Each share of a hoe needs a spring mount that holds it steady at 200 N of draught and lets it swing back about 100 mm at a stone. Take the middle of a fixed stub as datum: 20 mm thick, reaching from 15 mm behind to 35 mm ahead. The part lies under it, held by an M12 bolt 22 mm ahead and a hook behind. The share's point is 284 mm below the datum, and the nearest beam lies 170 mm above. The share's stem, a bar 25 mm deep and 10 mm thick, hangs 150 mm behind; it must slide for height and be locked by an M12 bolt from the rear, whose nut is a 25 mm round bar. Soil, stones, constant vibration; 1,020 a year.

The travel needs a long spring in little room, so I bend 32 × 10 mm flat spring steel into one large coil. Its centre-line radius is 75 mm where it leaves the stub and 112 mm from there on, and it tops out 164 mm above the stub's middle, 6 mm under the beam.

Swinging back 94 mm takes about 650 N by estimate, to be tested. At the coil's top the lever is 443 mm, so the stress is 650 × 443 / 533 = 540 MPa, which hardened and tempered spring steel can repeat.

The tail also holds the stem. It is bent back on itself in a loop that is 30 mm high inside, and the 25 mm nut lies in it. An 11 × 26 mm slot through both legs takes the stem edge on, and a 13 mm hole in the loop's rear passes the locking bolt. A slotted leg sees 650 × 198 / 350 = 368 MPa, less than the coil.

Bending, drilling and slotting are done soft; hardening comes after, then powder coating.

The part in OpenSCAD (millimetres):

```openscad
// Tine spring.

$fn = 96;

CLEAR_12 = 13;  // hole for an M12 bolt
TINE_STUB = [55, 50, 20];
SPRING_W = 32;
SPRING_T = 10;
SPRING_NOSE = 37;
SPRING_BOLT_Y = 22;
// the tail is bent back on itself, and the stem stands in a slot of both legs
LOOP_R = 20;
SPRING_SLOT = [11, 26, 0.5];
// a straight, or a radius and its angle; the coil is bent in two bites
SPRING_PATH = [[69], [75, -110], [112, -119], [112, -119], [110], [60, -12], [80], [LOOP_R, 180], [56]];
// a round nut lies in the loop; its set bolt presses the stem to the front of the slots
NUT_D = 25;
NUT_GAP = 2;
STEM_W = 25;
ARC_STEP = 1;  // degrees per facet of a bend
eps = 0.1;

// The position and heading [y, z, heading] after one straight or bend.
function advance(at, size, turn) =
    let (chord = turn == 0 ? size : 2 * size * sin(abs(turn) / 2),
         way = at[2] + turn / 2)
    [at[0] + chord * cos(way), at[1] + chord * sin(way), at[2] + turn];

// The positions and headings along a path of straights and bends.
function walk(at, path, i = 0) =
    i == len(path) ? [at] :
    let (move = path[i],
         turn = len(move) > 1 ? move[1] : 0,
         n = max(1, ceil(abs(turn) / ARC_STEP)))
    concat(
        [at],
        [for (k = [1:1:n - 1]) advance(at, move[0], turn * k / n)],
        walk(advance(at, move[0], turn), path, i + 1)
    );

SPRING_START = [SPRING_NOSE, -(TINE_STUB[2] + SPRING_T) / 2, 180];
TO_LOOP = walk(SPRING_START, [for (i = [0:len(SPRING_PATH) - 3]) SPRING_PATH[i]]);
LOOP_START = TO_LOOP[len(TO_LOOP) - 1];
LOOP_Y = LOOP_START[0];
LOOP_Z = LOOP_START[1] - LOOP_R;
NUT_Y = LOOP_Y - LOOP_R + (SPRING_T + NUT_D) / 2;
STEM_Y = NUT_Y + NUT_GAP + (NUT_D + STEM_W) / 2;
SLOT_Y = STEM_Y + (STEM_W - SPRING_SLOT[1]) / 2;

// The edge view of a bent flat bar.
module strip(start, path, thickness) {
    line = walk(start, path);
    n = len(line);
    h = thickness / 2;
    polygon(concat(
        [for (p = line) [p[0] - h * sin(p[2]), p[1] + h * cos(p[2])]],
        [for (i = [n - 1:-1:0]) let (p = line[i]) [p[0] + h * sin(p[2]), p[1] - h * cos(p[2])]]
    ));
}

module rounded_rectangle(w, h, r) {
    offset(r = r) square([w - 2 * r, h - 2 * r], center = true);
}

difference() {
    rotate([90, 0, 90])
        linear_extrude(SPRING_W, center = true)
            strip(SPRING_START, SPRING_PATH, SPRING_T);

    translate([0, SPRING_BOLT_Y, SPRING_START[1]])
        cylinder(d = CLEAR_12, h = SPRING_T + 2 * eps, center = true);

    translate([0, LOOP_Y, LOOP_Z])
        rotate([90, 0, 0])
            cylinder(d = CLEAR_12, h = LOOP_R + SPRING_T);

    translate([0, SLOT_Y, LOOP_Z])
        linear_extrude(2 * (LOOP_R + SPRING_T), center = true)
            rounded_rectangle(SPRING_SLOT[0], SPRING_SLOT[1], SPRING_SLOT[2]);
}
```
